Over the right hind knee of a walking animal we need a skin that hides the joint and follows it from 48 to 142° of bend for thousands of steps outdoors. It starts 92 mm below the hip on a soft thigh that reaches 45 mm outward of the leg's plane, passes a knee pad of 37.3 mm radius whose axis lies 213 mm below the hip, and ends 150 mm further down, where it laps a soft boot's neck about 64 mm wide. On the body side the thigh is flat, 32 mm from the leg's plane, and nothing may stand out beyond that face at the top edge; 40 are needed a year.

A skin moulded straight would be stretched at every stance. I mould it bent to about 97°, near the middle of the range, so it relaxes when the animal stands. Folding on to 142° lengthens the path round the knee by 39 × 0.79 = 31 mm. Spread over about 340 mm that is some 9 %. Straightening to 48° asks for more, in front: the skin is moulded about 172 mm long there, and its top edge and ankle then lie 213 mm apart, so it must stretch by 41 mm or 24 %. Natural latex takes both easily, on a net that stretches by at least half along the leg.

The skin is 1.2 mm thick, and shallow creases moulded above and below the knee show it where to fold. At the top edge the body side is cut away, so that the thigh's flat face stays flush.

The shape is a bent tube, closed all round below that cut. It is cured in a split mould round two cores, one drawn out of each end.

The part in CadQuery (millimetres):

```python
"""Right hind stocking.

The origin is the hip, in the leg's plane. x runs down the thigh to the knee, y to the animal's left, z the way the shank folds.
The left stocking is drawn first, with the body toward -y; mirrored, the right one has it toward +y.
"""

import math
import cadquery as cq

HIP_Z = 300
LEG_OUT = 95.5  # roll axis to leg plane
THIGH, SHANK, FOOT_R = 213, 213, 22
LEGS = {"FR": (1, -1), "FL": (1, 1), "RR": (-1, -1), "RL": (-1, 1)}  # end (front +), side (left +)
ROLL_IN = {1: 4, -1: 0}  # the forelegs lean inward
PITCH = {"FR": 36, "FL": 39, "RR": 41, "RL": 34}  # from hanging straight down, knee rearward
HIDE_T = 1.2
STOCKING_TOP = 92
ANKLE = 150
THIGH_SLEEVE = {
    1: [(-20, 2, -2, 2), (-10, 18, -22, 22), (25, 36, -50, 50), (70, 50, -68, 54), (STOCKING_TOP, 52, -69, 52), (115, 52, -66, 50), (165, 48, -55, 47)],
    -1: [(-10, 2, -2, 2), (0, 18, -22, 22), (35, 34, -50, 46), (STOCKING_TOP, 46, -72, 41), (125, 46, -68, 36), (170, 41, -50, 35)]}
THIGH_FOLDS = {
    1: [(-3, 6, [(62, -60), (52, -10), (30, 35)]), (-2.5, 5, [(140, 45), (150, 5), (170, -25)])],
    -1: [(-3, 6, [(78, -55), (84, -10), (78, 35)]), (-3, 5, [(158, 35), (172, 0), (186, -22)]), (-2, 5, [(135, 35), (146, 0)])]}
KNEE_PAD = {1: 46, -1: 39}
SHANK_SLEEVE = {  # the soles rise, so that the toes stay 10 clear of the ground through a stride
    1: [(60, 44, -42, 48), (115, 39, -30, 48), (ANKLE, 38, -24, 50), (175, 39, -20, 55), (200, 43, -16, 62), (222, 43, -3, 66), (238, 34, 20, 64), (246, 16, 36, 56), (248, 2, 44, 48)],
    -1: [(60, 38, -32, 46), (115, 34, -26, 44), (ANKLE, 33, -22, 44), (175, 35, -20, 46), (198, 39, -17, 52), (219, 40, -6, 56), (233, 31, 12, 54), (241, 14, 28, 46), (243, 2, 35, 39)]}
SHANK_FOLDS = [(-2.5, 5, [(42, -40), (54, 0), (74, 42)]), (-2, 5, [(126, -26), (122, 15), (130, 50)]), (-2.5, 5, [(178, -18), (172, 18), (176, 55)])]
INNER_FLAT = {1: [(0, -28), (STOCKING_TOP, -32), (146, -39), (166, -60)], -1: [(0, -28), (STOCKING_TOP, -32), (112, -60)]}  # the sleeves are thinner where they swing past the trunk


def knee_bend(leg):
    """The bend that sets this leg's foot on the ground."""
    roll, pitch = math.radians(ROLL_IN[LEGS[leg][0]]), math.radians(PITCH[leg])
    drop = (HIP_Z - FOOT_R - LEG_OUT * math.sin(roll)) / math.cos(roll)
    return PITCH[leg] + math.degrees(math.acos((drop - THIGH * math.cos(pitch)) / SHANK))


def polar(r, angle):
    return r * math.cos(math.radians(angle)), r * math.sin(math.radians(angle))


def around(d, angles):
    return [polar(d / 2, a) for a in angles]


def spline(rows, measure):
    """A smooth curve through rows of numbers: the distances of the rows along it, and a function of that distance."""
    steps = [measure(a, b) for a, b in zip(rows, rows[1:])]
    run = [0]
    for h in steps:
        run.append(run[-1] + h)
    rates = [[(v - u) / h for u, v in zip(a, b)] for a, b, h in zip(rows, rows[1:], steps)]
    slopes = [rates[0], *([(p * k + q * h) / (h + k) for p, q in zip(a, b)] for a, b, h, k in zip(rates, rates[1:], steps, steps[1:])), rates[-1]]

    def at(s):
        k = min(max(sum(r <= s for r in run) - 1, 0), len(steps) - 1)
        t, h = (s - run[k]) / steps[k], steps[k]
        return [(1 + 2 * t) * (1 - t) ** 2 * a + t * (1 - t) ** 2 * h * p + t * t * (3 - 2 * t) * b + t * t * (t - 1) * h * q
                for a, b, p, q in zip(rows[k], rows[k + 1], slopes[k], slopes[k + 1])]
    return run, at


def resampled(rows, count):
    """So many points on the curve through the rows, as many between each two of them."""
    run, at = spline(rows, lambda a, b: 1)
    return [at(run[-1] * k / (count - 1)) for k in range(count)]


def half_ring(x, half, z0, z1, count=24):
    """The left half of a section, from top to bottom in even steps."""
    mid = (z0 + z1) / 2
    fine = [(x, half * math.sin(t), mid + (z1 - mid) * math.cos(t)) for t in (k * math.pi / 120 for k in range(121))]
    run, at = spline(fine, math.dist)
    return [at(run[-1] * k / count) for k in range(count + 1)]


def bell(distance, width):
    return math.exp(-(distance / width) ** 2)


def fold_height(folds, x, z):
    height = 0
    for high, width, line in folds:
        if min(p[0] for p in line) - 3 * width < x < max(p[0] for p in line) + 3 * width:
            near = math.inf
            for (ax, az), (bx, bz) in zip(line, line[1:]):
                t = min(max(((x - ax) * (bx - ax) + (z - az) * (bz - az)) / ((bx - ax) ** 2 + (bz - az) ** 2), 0), 1)
                near = min(near, math.hypot(x - ax - t * (bx - ax), z - az - t * (bz - az)))
            height += high * bell(near, width)
    return height


def raised(rings, height):
    """Moves each point outward by height(point, rings from the nearer end). The end rings stay in their planes."""
    last, moved = len(rings) - 1, []
    for i, ring in enumerate(rings):
        row = [mirrored(ring[1]), *ring, mirrored(ring[-2])]
        onward = lambda k: rings[i + 1][k] - rings[i - 1][k] if 0 < i < last else cq.Vector(0, 1, 0).cross(ring[0] - ring[-1])
        moved.append([p + onward(k).cross(row[k + 2] - row[k]).normalized() * height(p, min(i, last - i)) for k, p in enumerate(ring)])
    return moved


def mirrored(p):
    return cq.Vector(p.x, -p.y, p.z)


def folded(rings, folds, inset=0):
    """The half rings with folds raised on them, less a skin as thick as the inset."""
    folds = [(high, width, resampled(line, 3 * len(line) - 2)) for high, width, line in folds]
    rings = raised([[cq.Vector(*p) for p in ring] for ring in rings], lambda p, i: min(i, 2) / 2 * fold_height(folds, p.x, p.z))
    return raised(rings, lambda p, i: -inset) if inset else rings


def sculpted(rings, folds, inset=0):
    """A solid lofted through folded half rings and their mirror images."""
    wires = []
    for half in folded(rings, folds, inset):
        points = [*half[::-1], *map(mirrored, half[1:-1])]
        points = points[-2:] + points[:-2]  # the loft's seam lies clear of the parting plane
        wires.append(cq.Wire.assembleEdges([cq.Edge.makeSpline(points, periodic=True, parameters=list(range(len(points) + 1)))]))
    return cq.Workplane(obj=cq.Solid.makeLoft(wires))


def row_at(rows, x):
    return [row[0] for row in rows].index(x)


def sculpted_bend(end):
    return sum(knee_bend(leg) for leg in LEGS if LEGS[leg][0] == end) / 2


def stocking_form(end, inset=0):
    """Lofted round the knee, in the thigh's frame, through rings that span from a line behind the knee to one through its crook."""
    bend, r = sculpted_bend(end), KNEE_PAD[end]
    cos, sin = polar(1, bend)
    down = lambda x, z: (THIGH + x * cos - z * sin, x * sin + z * cos)
    thigh, shank = THIGH_SLEEVE[end][row_at(THIGH_SLEEVE[end], STOCKING_TOP):], SHANK_SLEEVE[end][:row_at(SHANK_SLEEVE[end], ANKLE) + 1]
    top, shin = thigh[-1][3], shank[0][3]
    crook = (top - shin * cos) / sin
    x = down(crook, shin)[0]
    behind = [*((u, z0, half) for u, half, z0, _ in thigh), *((THIGH + u, z, r) for u, z in around(2 * r, (k * bend / 3 - 90 for k in range(4)))), *((*down(u, z0), half) for u, half, z0, _ in shank)]
    before = [*((u, z1) for u, _, _, z1 in thigh[:-1]), (x - 18, top), (x - 5, top + 5), down(crook + 18, shin), *(down(u, z1) for u, _, _, z1 in shank[1:])]
    (long, back_at), (short, front_at) = spline(behind, math.dist), spline(before, math.dist)
    rings, count = [], round(long[-1] / 6)
    for k in range(count + 1):
        (x0, z0, half), (x1, z1) = back_at(long[-1] * k / count), front_at(short[-1] * k / count)
        span = math.hypot(x1 - x0, z1 - z0)
        rings.append([(x0 + (x1 - x0) * t / span, y, z0 + (z1 - z0) * t / span) for _, y, t in half_ring(0, half, 0, span, count=20)])
    return sculpted(rings, THIGH_FOLDS[end] + [(high, width, [down(*p) for p in line]) for high, width, line in SHANK_FOLDS], inset=inset)


def beyond_flat(end):
    """All that lies nearer to the trunk than a left thigh sleeve's inner face."""
    return cq.Workplane("XY", origin=(0, 0, -150)).polyline([*INNER_FLAT[end], (0, -60)]).close().extrude(300)


def stocking(end):
    return stocking_form(end).cut(stocking_form(end, HIDE_T)).cut(beyond_flat(end))


result = stocking(-1).mirror("XZ")
```
